The rear of a ducted fan's cabinet needs a closing panel that also holds the round duct's spigot and lets the supply cable in. It fills an opening 489 mm wide and 454 mm high between aluminium bars; from the opening's centre, pilot holes for 4.8 mm tapping screws lie at 176 mm to each side by 217 mm up and down, and at 234.5 mm to each side on the centre line, in lands 2.9 mm below the bars' outer face, while 5 mm foam tape lies in a groove 10 mm deep along the opening's edge. The spigot has a 354 mm neck on the centre and is swaged over the edge of its hole, with a flange 371 mm across inside; an M16 cable gland sits 130 mm to the right and 185 mm below, seen from outside, suction reaches 490 Pa, and 3,000 are made a year.

The spigot takes the middle of this panel, so the sheet left around it has to seal and stay flat. Suction acts on 0.488 x 0.453 m less the hole, 0.122 m², which gives 60 N, or 10 N at each of six screws. Galvanised sheet of 0.9 mm is used, turret punched and folded; 3,000 a year suit standard tools.

The 355 mm hole has a plain edge, because the spigot's flange and bead close over it from both sides. It leaves 49 mm of sheet above and below. The 16.2 mm gland hole stands about 40 mm clear of it, outside the spigot's flange.

The outer edges are folded in by 6.6 mm. They press the tape from 5 to 3.4 mm, a squeeze of 32%. The screw seats are sunk 2 mm, so their undersides rest on the bars' lands and tightening cannot crush the foam further. At the rim's four corners the folds end 1.3 mm apart, and these gaps alone would let air in past the tape. Each is closed with a dab of neutral-cure sealant, which does not attack the zinc. It is wiped level with the folds and their edge, and cures before the panel is fitted, so the tape meets an unbroken rim.

CAD program (build123d, mm):

```python
"""Inlet panel. The outer face lies on z = 0 and z points into the cabinet, so x runs to the left seen from outside."""

from build123d import *

SHEET = 0.91
BEND = 0.9
FOLD = BEND + SHEET
WIDTH, HEIGHT = 525, 490  # the cabinet is as deep as it is wide
BAR = 18
GAP, RIM = 0.5, 6.6
SCREW_IN, SCREW_PITCH = 28, 352
SEAT = 9.2
SEAT_DEPTH = 2
SCREW_HOLE = 5.3
INLET = 355
GLAND_HOLE = 16.2
SUPPLY_AT = (-130, -185)  # on the inlet panel
UP = (Align.CENTER, Align.CENTER, Align.MIN)
PANEL_W, PANEL_H = WIDTH - 2 * (BAR + GAP), HEIGHT - 2 * (BAR + GAP)
WALL_SCREWS = [(s * SCREW_PITCH / 2, t * (HEIGHT / 2 - SCREW_IN)) for s in (-1, 1) for t in (-1, 1)] + [(s * (WIDTH / 2 - SCREW_IN), 0) for s in (-1, 1)]


def face_line(legs, thickness, start=(0, 0), heading=0):
    """The underside of bent sheet. Each leg is a flat and a bend; a positive angle turns toward the metal."""
    at, way = Vector(start), Vector(1, 0).rotate(Axis.Z, heading)
    with BuildLine(mode=Mode.PRIVATE) as line:
        for flat, radius, angle in legs:
            if flat:
                at = Line(at, at + way * flat) @ 1
            if angle:
                bend = JernArc(at, way, radius + thickness * (angle > 0), angle)
                at, way = bend @ 1, bend % 1
    return line.wire()


def bent(legs, thickness, start=(0, 0), heading=0):
    """The section of bent sheet."""
    under = face_line(legs, thickness, start, heading)
    with BuildSketch(mode=Mode.PRIVATE) as section:
        with BuildLine():
            add(under)
            offset(amount=thickness, side=Side.LEFT)
        make_face()
    return section.sketch


def rims(width, height, depth, inward=False, relief=0):
    """Four flanges folded up to an outline of this size: round a panel, or inward round its opening."""
    with BuildPart(mode=Mode.PRIVATE) as flanges:
        for turn, across, along in ((0, width, height), (90, height, width), (180, width, height), (270, height, width)):
            with BuildSketch(Plane.XZ.rotated((0, 0, turn + 180 * inward))):
                add(bent([(0, BEND, 90), (depth - FOLD, 0, 0)], SHEET, ((-1 if inward else 1) * across / 2 - FOLD, 0)))
            extrude(amount=along / 2 - (relief or FOLD), both=True)
    return flanges.part


def seated(sheet, thickness, seats, holes):
    """A sheet that lies on z = 0, with sunk screw seats and plain holes."""
    with BuildPart(mode=Mode.PRIVATE) as piece:
        add(sheet)
        with Locations(*[(x, y, thickness) for x, y in seats]):
            Cone(SEAT / 2 + SEAT_DEPTH, SEAT / 2, SEAT_DEPTH, align=UP)
        with Locations(*seats):
            Cone(SEAT / 2 + SEAT_DEPTH, SEAT / 2, SEAT_DEPTH, align=UP, mode=Mode.SUBTRACT)
        for d, places in [(SCREW_HOLE, seats), *holes]:
            with Locations(*places):
                Hole(d / 2)
    return piece.part


INLET_HOLES = [(GLAND_HOLE, [SUPPLY_AT])]
height = PANEL_H
seats = WALL_SCREWS
holes = [(INLET, [(0, 0)]), *INLET_HOLES]

with BuildPart(mode=Mode.PRIVATE) as tray:  # the rim's open corners get a dab of sealant, left out
    Box(PANEL_W - 2 * FOLD, height - 2 * FOLD, SHEET, align=UP)
    add(rims(PANEL_W, height, RIM))

result = seated(tray.part, SHEET, seats, holes)
```
